- Needed: 2,000,000 a year, one for the swinging head arms of each disk drive.
- Job: balance the arm about its pivot. The coil side is heavier by about 29 g mm toward +x, and by 2 g mm toward −y. Added inertia slows the seek.
- Datum: pivot axis, with z = 0 on the lowest arm's underside and the heads toward −x.
- Arm underside: about ±5 mm wide at x −5.5, narrowing to ±2.7 at x −16. A window goes through the arm from x −7.5 to −15.6, ±2.1 wide narrowing to ±1.2.
- Pivot skirt: 11 mm diameter about the axis, reaching 3.9 below the arm.
- Fixed floor: 5.3 below the arm.
- Fixed post at the end of the swing: y +5.4, between x −12.7 and −16.4.
- Fixed wedge on the other side: y −7, near the skirt.
- Knocks up to 300 g, in clean air that tolerates no rust or flakes.

For a given balancing moment, inertia grows with distance from the pivot. The weight should therefore be dense and close in, and it starts right against the skirt at x −5.5. Stainless 304 is dense enough, cheap and does not rust.

The plan is a trapezium, 10.1 wide at the skirt and 6.5 at its far end, x −16.3. At 4 thick it uses most of the height and still clears the floor by 1.3. That makes 2.7 g centred 10.6 from the pivot, or 29 g mm. The shape sits about 0.7 toward +y, which supplies the 2 g mm sideways. Its edge passes the fixed post with 0.8 to spare.

It is a plain blank with 2 mm corners, made in one press stroke, then tumbled and passivated so that no burr comes loose. It is bonded to the arm around the window, on about 50 mm². A knock of 300 g pulls on it with 8 N, or under 0.2 MPa, which epoxy bears easily.

CAD program (FreeCAD, mm):

```python
"""Balance weight. It is bonded under the lowest arm, against the skirt.
Here z = 0 is the weight's own underside; its top, z = 4, lies on the arm."""

import FreeCAD as App
import Part
from FreeCAD import Vector

SKIRT_D = 11
WEIGHT_T, WEIGHT_L = 4, 16.3  # it balances the coil within 0.5 g mm

outline = Part.makePolygon([
    Vector(-SKIRT_D / 2, -4.6, 0),
    Vector(-WEIGHT_L, -2.3, 0),
    Vector(-WEIGHT_L, 4.2, 0),
    Vector(-SKIRT_D / 2, 5.5, 0),
    Vector(-SKIRT_D / 2, -4.6, 0),
])
weight = Part.Face(outline).extrude(Vector(0, 0, WEIGHT_T))
upright = [e for e in weight.Edges if e.BoundBox.ZLength > WEIGHT_T / 2]
weight = weight.makeFillet(WEIGHT_T / 2, upright)

result = weight
Part.show(result)
```
